This is the gas-side half of a vacuum gauge's sensing capsule, 3,000 a year; it holds a 0.05 mm foil of nickel alloy 625, gas-tight and stretched to 150 MPa at 20 °C, on a flat land from 46 to 50 mm diameter. Measured down from the foil on one axis, it carries a baffle 37.5 mm across, with tabs reaching 41.8 mm, from 0.7 to 1.0 mm; a particle trap 25 mm across, slotted out to 20.9 mm, from 1.5 to 1.8 mm; an inlet tube of 12.7 mm outside and 9.5 mm bore, ending at 5 mm; and a soft heating gasket at 9 mm, beyond 45.2 mm diameter. Gas holding chlorine and NF3 must run outward between trap and baffle, at up to 310 kPa absolute and touching no polymer, while the capsule sits at 100 °C in a 53 mm bore.

The foil's tension sets the reading, so its support must grow as it does. I use the same nickel alloy 625. A 316L cover would outgrow the foil by 3.2×10⁻⁶ per kelvin and add 3.2×10⁻⁶ × 80 × 207,000 / 0.7 = 76 MPa, half the tension again.

The cover is turned, 50 mm across and 9 mm thick. The foil pulls inward with 150 × 0.05 = 7.5 N/mm, which the 7.5 mm of metal below the gas passage resists.

Each inner part gets its own step. The baffle's tabs rest on a ledge 1.0 mm deep. The trap lies flush in a 25.2 mm recess, which leaves the 0.5 mm gas gap above it. The 39.5 mm passage leaves 1 mm round the baffle's rim, and a 22 mm well below the trap feeds every slot. A 12.8 mm socket, 4 mm deep, takes the tube for welding.

After turning, the cover is stress-relieved, its foil land lapped, and the whole electropolished.

CAD program (build123d, mm):

```python
"""Process cover. z runs up from the face on the heating gasket; the foil lies at z = BASE_T."""

from build123d import *

PLAY = 0.1
TUBE_D, TUBE_WALL, SOCKET_D, SOCKET_L = 12.7, 1.6, 12.8, 4
CAPSULE_D = 50
FREE_D = 46
LEDGE_D = 42
BASE_T = 9
SCREEN_T, FOIL_ROOM, BAFFLE_GAP = 0.3, 0.7, 0.5
PASSAGE_D = 39.5
TRAP_D, WELL_D, WELL_DEPTH = 25, 22, 3.2
TUBE_BORE = TUBE_D - 2 * TUBE_WALL
BAFFLE_DEPTH = FOIL_ROOM + SCREEN_T
TRAP_DEPTH = BAFFLE_DEPTH + BAFFLE_GAP + SCREEN_T
BASE_STEPS = [(FREE_D, FOIL_ROOM), (LEDGE_D, BAFFLE_DEPTH), (PASSAGE_D, BAFFLE_DEPTH + BAFFLE_GAP),
              (TRAP_D + 2 * PLAY, TRAP_DEPTH), (WELL_D, WELL_DEPTH)]
UP = (Align.CENTER, Align.CENTER, Align.MIN)


def rod(d, z0, z1, mode=Mode.ADD):
    with Locations((0, 0, z0)):
        Cylinder(d / 2, z1 - z0, align=UP, mode=mode)


def bore(d, z0, z1, at=((0, 0),)):
    with Locations(*at):
        rod(d, z0, z1, Mode.SUBTRACT)


with BuildPart() as p:
    rod(CAPSULE_D, 0, BASE_T)
    for d, depth in BASE_STEPS:
        bore(d, BASE_T - depth, BASE_T)
    bore(TUBE_BORE, 0, BASE_T)
    bore(SOCKET_D, 0, SOCKET_L)

result = p.part
```
